- Keeps two loose 6 mm pins from climbing out of an end block on a robot's steering rack. One pin holds the rack, the other a tie rod's ball joint.
- Block's top face: 42 mm wide, 44 mm long. The pins sit 0.5 mm below it on its middle line, 9 and 35 mm from the inner end.
- Threads: four M4 for 10 mm long screws, 16 mm either side of the middle line, 7 and 37 mm from the inner end. At the outer pair the block is only 7.4 mm thick above the slot in which the ball joint swings.
- Room: 25 mm above the face; a fixed pad passes 4 mm from one long side.
- No load but the pins' own shaking. Thrown mud; the pins must come out for service.
- 40 a year.

With the pins held from above, they can be a light fit and need no press or clip. A flat plate does it. I laser cut it from S235 and zinc plate it, which is cheap and stands the mud.

The thickness follows from the screws. Under a 4 mm plate a 10 mm screw enters the block by 6 mm, which leaves 1.4 mm above the ball joint's slot. Under a 2 mm plate it would enter by 8 mm and poke into the slot.

The plate is 44 x 44 mm with 4 mm corners, so it overhangs the block by 1 mm on each long side and still leaves 3 mm to the pad that passes. The four holes are 4.5 mm. The pins can rise 0.5 mm before they touch, too little to leave their seats.

The model, in FreeCAD:

```python
"""Block cap."""

import FreeCAD as App
import Part
from FreeCAD import Vector

BLOCK_W = 42
BLOCK_L = 44
CAP_T = 4
CAP_SCREWS = [(x, y) for x in (-16, 16) for y in (7, 37)]


def holes(d, depth, places):
    """A hole down from each place."""
    return [Part.makeCylinder(d / 2, depth, place, Vector(0, 0, -1)) for place in places]


def spots(points, z):
    return [Vector(x, y, z) for x, y in points]


def plate(width, length, r, t, *hole_sets):
    """A flat piece; each set of holes is (diameter, points)."""
    piece = Part.makeBox(width, length, t, Vector(-width / 2, 0, 0))
    corners = [
        e for e in piece.Edges
        if abs(e.Vertexes[0].Z - e.Vertexes[-1].Z) > t / 2
    ]
    piece = piece.makeFillet(r, corners)
    for d, points in hole_sets:
        piece = piece.cut(holes(d, t, spots(points, t)))
    return piece


result = plate(BLOCK_W + 2, BLOCK_L, 4, CAP_T, (4.5, CAP_SCREWS))
Part.show(result)
```
